The two front motor mounts of a drone need a cover under the speed controller: it keeps the controller in and fingers out, and lets air through an open area of at least 750 mm². The mount's underside is flat, with M2.5 threads at (-33, ±21.3) and (25.2, ±23.1) mm from the motor's axis, x pointing outward; its cavity reaches 37 mm outward, 38 mm inboard and at least 20 mm to each side over most of its length, and a tube collar begins 40 mm inboard and stands 2.5 mm below the underside. Only air and light knocks load the cover, outdoors, and 300 are needed a year.

A flat plate does this job, so I rout it from 1.5 mm phenolic laminate, with four 2.7 mm holes for the screws.

Air decides the pattern. Four rings of slots, 2.4 mm wide, spread round the motor's axis. Each ring is cut into three arcs with 2 mm webs between them (1.8 mm in the smallest ring), and the webs are staggered from ring to ring so that no line of weakness runs across the plate. The rings open about 600 mm², which isn't enough.

The space left is at the two ends of the cavity. Six straight louvres at each end, 10 x 2.4 mm at a pitch of 4.4 mm, add about 270 mm² and bring the total to some 870 mm². No slot is wide enough for a finger.

The outline tapers to a rounded tip 39 mm out and stops square 39.7 mm inboard, 0.3 mm short of the collar's face. Run out to the full 40 mm it would leave no gap there, and the screw holes give only 0.1 mm of play, so a plate routed slightly long wouldn't go on. The square end still laps the cavity's end by 1.7 mm.

The model, in build123d:

```python
"""Nose cover."""

import math
from build123d import *

CLEAR = {2: 2.2, 2.5: 2.7, 3: 3.2}
MOUNT_ROOT = -40
COVER_T = 1.5
END_GAP = 0.3  # between the square end and the collar's face
FLANK = ((-29, 22), (28.2, 26.4))
MOUNT_SHAPE = [(50.3, 0, 30), (29.2, 22.2, 3.3), (*FLANK[1], 1.2), (*FLANK[0], 3.3), (-31.5, 24.3, 2.5), (-35.3, 24.3, 2.5), (MOUNT_ROOT, 17.5, 0)]
COVER_SCREWS = [(x, s * y) for x, y in ((-33, 21.3), (25.2, 23.1)) for s in (1, -1)]
GRILLE_RINGS, GRILLE_W, GRILLE_WEB = (4, 8.8, 13.6, 18.4), 2.4, 2
LOUVRES, LOUVRE_L = [(x, (k - 2.5) * 4.4) for x in (-28, 27.5) for k in range(6)], 10


def turned(x, y, angle):
    c, s = math.cos(math.radians(angle)), math.sin(math.radians(angle))
    return x * c - y * s, x * s + y * c


def rounded(corners):
    """A face through (x, y, corner radius)."""
    with BuildSketch() as sketch:
        Polygon(*[c[:2] for c in corners], align=None)
        for x, y, r in corners:
            if r:
                fillet(sketch.vertices().sort_by_distance((x, y, 0))[0], r)
    face = sketch.face()
    return face if face.normal_at().Z > 0 else -face


def ring_slot(r, start, arc, width):
    """A round-ended slot along an arc about the origin, anticlockwise from start."""
    w, end = width / 2, start + arc
    tip = lambda angle, side: turned(r, side * w, angle)
    with BuildSketch() as sketch:
        with BuildLine():
            ThreePointArc(*[turned(r + w, 0, a) for a in (start, start + arc / 2, end)])
            ThreePointArc(turned(r + w, 0, end), tip(end, 1), turned(r - w, 0, end))
            ThreePointArc(*[turned(r - w, 0, a) for a in (end, start + arc / 2, start)])
            ThreePointArc(turned(r - w, 0, start), tip(start, -1), turned(r + w, 0, start))
        make_face()
    return sketch.face()


def about_x(half):
    return half + [(x, -y, r) for x, y, r in reversed(half) if y]


def drilled(points, d):
    """Holes through the current sketch."""
    with Locations(*points):
        Circle(d / 2, mode=Mode.SUBTRACT)


def grille_arcs():
    """Radius, start and sweep of each ring vent; the webs are staggered from ring to ring."""
    webs = [math.degrees((GRILLE_W + GRILLE_WEB) / r) for r in GRILLE_RINGS]
    return [(r, 60 * k + a + web / 2, 120 - web) for k, (r, web) in enumerate(zip(GRILLE_RINGS, webs)) for a in (0, 120, 240)]


def make_mount_cover():
    with BuildPart() as part:
        with BuildSketch():
            add(rounded(about_x(MOUNT_SHAPE)))
            for arc in grille_arcs():
                add(ring_slot(*arc, GRILLE_W), mode=Mode.SUBTRACT)
            drilled(COVER_SCREWS, CLEAR[2.5])
        extrude(amount=COVER_T)
        split(bisect_by=Plane.YZ.offset(MOUNT_ROOT + END_GAP), keep=Keep.TOP)
    return part.part


with BuildPart() as part:
    add(make_mount_cover())
    with BuildSketch(), Locations(*LOUVRES):
        SlotOverall(LOUVRE_L, GRILLE_W)
    extrude(amount=COVER_T, mode=Mode.SUBTRACT)

result = part.part
```
